The signal receptacle of a servo motor has to stand above the encoder cover, with room under it for folded wires. Your part carries it. Heights are from the cover's flat top; sizes are centred on the receptacle.

Below: a pad 38.5 mm wide with a window 30 mm along the motor and 20 mm across, and two M3 threads 13 mm either side of centre, across the motor. A soft frame gasket, 38 mm outside, 32 mm inside and 1 mm thick, is to be squeezed to 0.75 mm.

Above: a receptacle with a 38 mm square flange, on a gasket 1 mm thick that is squeezed to 0.8 mm, and four M3 screws at 29.4 mm spacing, reaching in about 6 mm. Its barrel, 28.5 mm across, and its solder cups hang 9.2 mm below the top of your part. Under the cups, fourteen wires need 6 mm of height. A plug 15.4 mm wide passes down through everything.

The top may be at most 22 mm up. The receptacle's shell is earthed through this part. Mist outside; 12,000 a year.

A thin-walled conducting box with bosses is a die casting; I use A380, with 1° of draft outside and 1.5° in the hollow.

The top is 18.4 mm above the cover and the floor 2.9 mm, so 6.3 mm remain under the solder cups for the wires. Walls are 2 mm at the top and thicken toward the floor.

Under the floor, two lands 0.75 mm high and 28 × 5.2 mm seat on bare metal. They set the gasket's squeeze and carry both the screws' force and the earth. They lie inside the gasket with 0.4 mm to spare. The two fixing screws go down through them from inside the box, so no leak path opens outside the gasket.

The floor's window matches the one below, 30 × 20 mm, and lets the plug through. Four corner bosses have threads 7.5 mm deep, and their rounded inner corners clear the barrel. The gasket under the flange insulates the shell, so its earth comes down the four screws into these threads, which must stay free of paint.

The model, in CadQuery:

```python
"""Signal base. z = 0 is the floor's underside, 0.75 above the cover's flat top; z points up, and x lies along the motor."""

from math import radians, tan
import cadquery as cq

wall_draft, core_draft = 1, 2.5              # degrees of draft: outside, and on window and lands; the hollow has 1.5
cast_r = 0.8
drill_point = 140
m3_clear = 3.4
pitch_of = {2: 0.4, 2.5: 0.45, 3: 0.5, 5: 0.8}
signal = dict(flange=38, holes=29.4, window=(30, 20), window_x=0, screws=26)
base_top, base_over, base_r, base_wall, floor_top = 18.4, 0.5, 1.5, 2, 2.9      # heights from the seat
base_boss, base_tap, window_r = 6, (7.5, 9), 3.5
land_w = 5.2
land_short = 10
land_h = 0.75
base_h, base_floor = base_top - land_h, floor_top - land_h


def lean(height, angle=core_draft):
    return abs(height) * tan(radians(angle))


def rounded(width, height, r, points=((0, 0),)):
    """A sketch of rounded rectangles, centred on the points."""
    return cq.Sketch().push(list(points)).rect(width, height).reset().vertices().fillet(r).reset()


def tapped(d, thread, depth):
    """A blind thread and its core hole, from z = 0 down."""
    core = d - pitch_of[d]
    point = core / 2 / tan(radians(drill_point / 2))
    return (
        cq.Workplane("XZ")
        .polyline([(0, 0), (d / 2, 0), (d / 2, -thread), (core / 2, -thread), (core / 2, -depth), (0, -depth - point)])
        .close()
        .revolve(360, (0, 0), (0, 1))
    )


def base_screws(kind):
    """The two screws inside a connector base, as (x, y) from its centre."""
    return [(0, s * kind["screws"] / 2) for s in (-1, 1)]


def corner_holes(kind):
    return [(s * kind["holes"] / 2, t * kind["holes"] / 2) for s in (-1, 1) for t in (-1, 1)]


kind = signal

foot = kind["flange"] + base_over
room = foot - 2 * (lean(base_h, wall_draft) + base_wall)
base = cq.Workplane("XY").placeSketch(rounded(foot, foot, base_r)).extrude(base_h, taper=wall_draft)

# Hollow, with a boss in each corner
boss = base_boss + kind["holes"] / 10
hollow = (
    cq.Sketch()
    .rect(room, room)
    .push([(1.1 * x, 1.1 * y) for x, y in corner_holes(kind)])
    .rect(boss, boss, mode="s")
    .reset()
    .vertices(">X or <X or >Y or <Y")
    .fillet(1.4)
    .reset()
    .vertices(cq.selectors.BoxSelector((-12, -12, -1), (12, 12, 1)))
    .fillet(base_boss / 2)
    .reset()
)
base = base.cut(
    cq.Workplane("XY", origin=(0, 0, base_h)).placeSketch(hollow).extrude(base_floor - base_h, taper=1.5)
)
base = base.edges(
    cq.selectors.BoxSelector((-foot, -foot, base_floor - 0.001), (foot, foot, base_floor + 0.001))
).fillet(cast_r)

window = rounded(*kind["window"], window_r, [(kind["window_x"], 0)])
base = base.cut(
    cq.Workplane("XY", origin=(0, 0, base_floor)).placeSketch(window).extrude(-base_floor, taper=core_draft)
)

# Two lands seat on bare metal: they limit the gasket's squeeze, and carry the screws' force and the earth
lands = rounded(kind["flange"] - land_short, land_w, base_r, base_screws(kind))
base = base.union(cq.Workplane("XY").placeSketch(lands).extrude(-land_h, taper=core_draft))
base = base.cut(
    cq.Workplane("XY", origin=(0, 0, base_floor))
    .pushPoints(base_screws(kind))
    .circle(m3_clear / 2)
    .extrude(-(base_floor + land_h))
)

for x, y in corner_holes(kind):
    base = base.cut(tapped(3, *base_tap).translate((x, y, base_h)))

result = base
```
